On the front of a roll-out wafer carriage a small cam swings through 32° to latch it. Please design the plate that carries the cam's shaft and its stops.

From the shaft's axis: the carriage's beam ends in a flat face behind the plate, from 2 mm below the axis to 8.5 mm above, with M4 threads 20 mm left and right, 2 mm up. The 6 mm shaft is held behind by an E-clip, 11 mm across and 0.7 mm thick. In front, a curved washer, 12 mm across, presses on the plate with 35 N and brakes the cam, which turns 0.6 mm away. Pins of 3 mm stand 4 mm proud at 18.5 right/9 down, 8.2 right/3.8 up and 21 right/9 up.

A hand that forces the lever open with 150 N at 36.75 mm loads the lowest pin, which acts 9 mm below the axis, with 612 N.

On roll-out the plate passes over a part 15.5 mm below the axis. A damper's nut begins 40 mm to the right. Clean room; 150 a year.

The plate lies flat on the beam, yet the shaft's clip sits behind it. I cut a pocket for the clip into the rear face, 12 mm across and 2 mm deep. It is open to the lower edge, so the clip can be pushed on from below before the plate is mounted.

At 64 x 24 x 8 mm the plate clears the part below by 3.5 mm and the damper's nut by 8 mm. It is milled from 6061-T6 and nickel-plated. The shaft's hole and the pins' holes are reamed from the same face, which fixes the cam's end positions.

The thickness suits the pins. The forced one presses on its hole's mouth with 612 / (3 x 8) x (4 + 6 x 2.3 / 8) = 146 MPa, and 6061-T6 yields at about 275 MPa. The holes are 2.98 mm, so the pins are a press fit.

The two M4 screws have their heads sunk 4.2 mm, and nothing but the pins stands out towards the cam.

The part in build123d (millimetres):

```python
"""Latch plate."""

from math import cos, radians, sin
from build123d import *

DOWEL_TIGHT = 2.98
LATCH_X = -5
LATCH_Z = 221
LATCH_SHAFT_D = 6
LATCH_PLATE_W, LATCH_PLATE_H, LATCH_PLATE_T, LATCH_PLATE_SCREWS = 64, 24, 8, [(-25, 223), (15, 223)]
FINGER_X1 = 17
CAM_SLOT_R = 9
CAM_SLOT_START = 25
LATCH_PINS = [(FINGER_X1 + 1.5, -9), (21, 9), (CAM_SLOT_R * cos(radians(CAM_SLOT_START)), CAM_SLOT_R * sin(radians(CAM_SLOT_START)))]
CLIP_ROOM_D = 12
CLIP_ROOM_DEPTH = 2
CLEARANCE = {2: 2.2, 2.5: 2.9, 3: 3.4, 4: 4.5, 5: 5.5}
COUNTERBORE = {3: 6, 4: 8, 5: 9.5}
M4_SINK = 4.2
Y = Vector(0, 1, 0)
Z = Vector(0, 0, 1)
CUT, ORIGIN = Mode.SUBTRACT, [(0, 0, 0)]


def on(z, places):
    return [(x, y, z) for x, y in places]


def oblong(u0, u1, v0, v1, r=0):
    return [(u0, v0, r), (u1, v0, r), (u1, v1, r), (u0, v1, r)]


def outline(corners):
    """A sketch through corners (u, v) or (u, v, radius)."""
    face = Face(Wire.make_polygon([c[:2] for c in corners]))
    for u, v, *r in corners:
        if r and r[0]:
            face = face.fillet_2d(r[0], [min(face.vertices(), key=lambda p: abs(p.X - u) + abs(p.Y - v))])
    return face


def prism(corners, start, end, way=Z, mode=Mode.ADD):
    """Extrudes a sketch of (x, y) along Z, of (x, z) along Y or of (y, z) along X."""
    plane = Plane.XY if way == Z else Plane.XZ if way == Y else Plane.YZ
    extrude(Pos(way * start) * (plane * outline(corners)), end - start, dir=way, mode=mode)


def slab(x0, x1, y0, y1, z0, z1, mode=Mode.ADD):
    prism(oblong(x0, x1, y0, y1), z0, z1, mode=mode)


def rods(places, way, d, length, mode=Mode.ADD):
    with Locations(*[Plane(tuple(p), z_dir=way) for p in places]):
        Cylinder(d / 2, length, align=(Align.CENTER, Align.CENTER, Align.MIN), mode=mode)


def drill(places, way, d, depth):
    rods(places, way, d, depth, CUT)


def clear(places, way, size, depth, sink=0):
    """Clearance holes for a screw size, counterbored by sink."""
    drill(places, way, CLEARANCE[size], depth)
    if sink:
        drill(places, way, COUNTERBORE[size], sink)


w, h = LATCH_PLATE_W / 2, LATCH_PLATE_H / 2
with BuildPart() as plate:
    prism(oblong(-w, w, -h, h, 1), 0, LATCH_PLATE_T)
    drill(ORIGIN, Z, LATCH_SHAFT_D, LATCH_PLATE_T)
    drill(ORIGIN, Z, CLIP_ROOM_D, CLIP_ROOM_DEPTH)
    slab(-CLIP_ROOM_D / 2, CLIP_ROOM_D / 2, -h, 0, 0, CLIP_ROOM_DEPTH, CUT)
    clear([(x - LATCH_X, z - LATCH_Z, LATCH_PLATE_T) for x, z in LATCH_PLATE_SCREWS], -Z, 4, LATCH_PLATE_T, M4_SINK)
    drill(on(0, LATCH_PINS), Z, DOWEL_TIGHT, LATCH_PLATE_T)

result = plate.part
```
